A child's chair stands on two A-shaped side frames. This piece is the rear leg of the left one, leaning forward 22°. Positions are (forward, up) in mm from where its centre line meets the floor.

- Its top lies against the straight rear edge of the front upright, which is 25 thick, leans back 22° and would meet the floor 377 forward. A tenon 43.9 × 7.9 enters 25 deep, square to that edge, at (194, 454), 16 from the inner face.
- That tenon must stay in this leg if its glue lets go.
- A side rail's tenon, 43.9 × 7.9 × 25, enters the front edge squarely at (61, 57), 12.5 from the inner face.
- A stretcher end, 22 × 34 with 5 mm corners, sits 4 deep at (27, 66), its long side along the leg. An M6 bolt pulls it up from outside.
- A 3 mm pad goes underfoot.
- Worst load: 500 N up through the foot.
- Quantity: 5,000 a year.

I make the leg from 25 mm beech, flush with the upright, with the grain along it. It is 70 mm wide, and its top is cut to the upright's slant, which gives a long face for the joint.

The foot load bends the leg below the side rail: 500 N × sin 22° × about 60 mm = 11 N·m. Even if only the 13 mm of thickness beside mortise and housing counts, that is about 1 MPa.

Both mortises are round-ended, 44 × 8 mm, and 26 mm deep, so the tenon's end never holds the joint open. In case the glue fails, a hole for a 3 × 20 screw enters from the outer face, 12 mm back from the slanted joint, and pins the tenon. The stretcher's housing has 0.5 mm of play and keeps it from turning; the bolt's head sinks into a 90° countersink. The foot's corners are rounded to 8 mm. The leg is routed from both faces, mortised and varnished.

The part in OpenSCAD (millimetres):

```openscad
/*
Left rear leg.

It is drawn in side view, X to the rear and Y up, from a point on the floor 219 in front of the brief's datum.
The last line moves the origin to that datum.
*/

$fn = 96;

SIDE = 25;
LEAN = 22;
EDGE = 2;
UPRIGHT_Y = -210;
UPRIGHT_W = 96;
LEG_Y = 219;
LEG_W = 70;
TOE_R = 8;
RAIL_Z = 57;
PAD_T = 3;
TENON_W = 44;
TENON_T = 8;
TENON_L = 25;
LOOSE_S = 64;  // down from the leg's tip
LOOSE_IN = 16;  // in from the inner face
// the 3 mm screw that pins it
PIN_S = 54;
PIN_IN = 12;
PIN_HEAD = 6;
PIN_PILOT = 2.1;
PIN_L = 20;
REAR_Z = 66;
REAR_H = 34;
REAR_T = 22;
REAR_EDGE = 5;
HOUSING = 4;
FIT = 0.5;
BOLT_HOLE = 6.6;
BOLT_HEAD = 13.4;
COS = cos(LEAN);
TAN = tan(LEAN);
HEEL_Y = UPRIGHT_Y + UPRIGHT_W / 2 / COS;
TOE_Y = LEG_Y - LEG_W / 2 / COS;
RAIL_Y = (HEEL_Y + TOE_Y) / 2;
RAIL_L = TOE_Y - HEEL_Y - 2 * RAIL_Z * TAN;
TIP_Z = (TOE_Y + LEG_W / COS - HEEL_Y) / 2 / TAN;
TIP = [HEEL_Y + TIP_Z * TAN, TIP_Z];
EPS = 0.01;

crotch = (TOE_Y - HEEL_Y) / 2 / TAN;
toe = TOE_Y - PAD_T * TAN;

module at_tip() translate(TIP) rotate(90 - LEAN) children();

module at_rear_joint() translate([RAIL_Y + RAIL_L / 2, RAIL_Z]) rotate(90 + LEAN) children();

module at_rear_bolt() translate([LEG_Y - REAR_Z * TAN, REAR_Z]) rotate(LEAN) children();

// A round-ended mortise to both sides of a joint line, 1 deeper than the tenon
module mortise(inward) {
    translate([0, 0, -inward])
        rotate([90, 0, 0])
            linear_extrude(2 * (TENON_L + 1), center = true)
                hull()
                    for (x = [-1, 1])
                        translate([x * (TENON_W - TENON_T) / 2, 0])
                            circle(d = TENON_T);
}

// A countersunk hole from the outer face
module csk_hole(d, head, depth) {
    translate([0, 0, -SIDE - EPS]) {
        cylinder(d = d, h = depth + EPS);
        cylinder(r1 = head / 2 + EPS, r2 = 0, h = head / 2 + EPS);
    }
}

module housing() {
    translate([0, 0, -HOUSING])
        linear_extrude(HOUSING + EPS)
            offset(r = REAR_EDGE)
                offset(delta = -REAR_EDGE)
                    square([REAR_T + FIT, REAR_H + FIT], center = true);
}

// Side view, round at the toe and sharp at the tip and the crotch
module outline() {
    hull() {
        offset(r = TOE_R)
            offset(delta = -TOE_R)
                polygon([[toe, PAD_T], [toe + LEG_W / COS, PAD_T], TIP, [RAIL_Y, crotch]]);
        polygon([TIP, [RAIL_Y, crotch], [TIP[0], crotch]]);
    }
}

// The outline with its edges rounded on both faces
module blank() {
    hull()
        for (a = [0:5:90]) {
            drop = EDGE * (1 - sin(a));
            translate([0, 0, drop - SIDE])
                linear_extrude(SIDE - 2 * drop)
                    offset(delta = -EDGE * (1 - cos(a)))
                        outline();
        }
}

module leg() {
    difference() {
        blank();
        at_rear_bolt() {
            housing();
            csk_hole(BOLT_HOLE, BOLT_HEAD, SIDE);
        }
        at_tip() translate([-PIN_S, -PIN_IN]) csk_hole(PIN_PILOT, PIN_HEAD, PIN_L + 1);
        at_rear_joint() mortise(SIDE / 2);
        at_tip() translate([-LOOSE_S, 0]) mortise(LOOSE_IN);
    }
}

// X runs along the leg's grain and its inner face is z = 0
rotate(-90 - LEAN) translate([-LEG_Y, 0, 0]) leg();
```
